In a robot joint's motor this ring ties twenty magnets to a 46 mm shaft made for an H7 bore, and closes the magnetic path behind them. The magnets are 17 mm long and 9.6 mm wide, sit 18° apart with hollow backs of 32.75 mm radius about the shaft's axis, and must run true, since only 0.5 mm parts them from the stator; at peak torque of 6 N m each pushes sideways with 9 N, at 1,900 rpm each pulls outward with 6 N, and 0.065 mWb passes round the ring between neighbours. Kits wait for months in damp stockrooms, and 3,000 rings are needed a year.

The ring must be magnetic, resist rust and run true. I turn it from hollow bar in stainless steel 420 and passivate it; 3,000 a year need no special tool. Bore, magnet seat and one face are cut in one chucking, so the seat runs true to the shaft.

The seat is 65.4 mm in diameter, which leaves 0.05 mm under the magnets for epoxy. With the 46 mm bore that makes a wall of 9.7 mm. The flux loads it to only 0.065 mWb / (9.7 × 17 mm²) = 0.4 T, so it is heavier than the magnets need, but it reaches the shaft without a hub.

Sideways push on a magnet is under 0.1 MPa over its back, which a plain glued seat carries. Four grooves round the seat, 0.15 mm deep and 3 mm apart, key the epoxy. The ring is 17 mm long, flush with the magnets. A 0.4 mm chamfer at each end of the bore leads the shaft in.

The part in CadQuery (millimetres):

```python
"""Rotor ring."""

import cadquery as cq

RING_D, ROTOR_L = 65.4, 17.0
RING_BORE_D = 46.0          # H7, for the joint's shaft
BORE_CHAMFER, RING_CHAMFER = 0.4, 0.2
GLUE_GROOVES, GLUE_GROOVE_PITCH = 4, 3.0        # round the magnet seat; they key the epoxy, and show between the magnets
GLUE_GROOVE_R, GLUE_GROOVE_DEEP = 0.5, 0.15

ring = (
    cq.Workplane("XY", origin=(0, 0, -ROTOR_L / 2))
    .circle(RING_D / 2)
    .circle(RING_BORE_D / 2)
    .extrude(ROTOR_L)
    .edges(cq.selectors.RadiusNthSelector(0))
    .chamfer(BORE_CHAMFER)
    .edges(cq.selectors.RadiusNthSelector(-1))
    .chamfer(RING_CHAMFER)
)

groove_x = RING_D / 2 - GLUE_GROOVE_DEEP + GLUE_GROOVE_R
grooves = (
    cq.Workplane("XZ")
    .center(groove_x, 0)
    .rarray(1, GLUE_GROOVE_PITCH, 1, GLUE_GROOVES)
    .circle(GLUE_GROOVE_R)
    .revolve(360, (-groove_x, 0, 0), (-groove_x, 1, 0))
)

result = ring.cut(grooves)
```
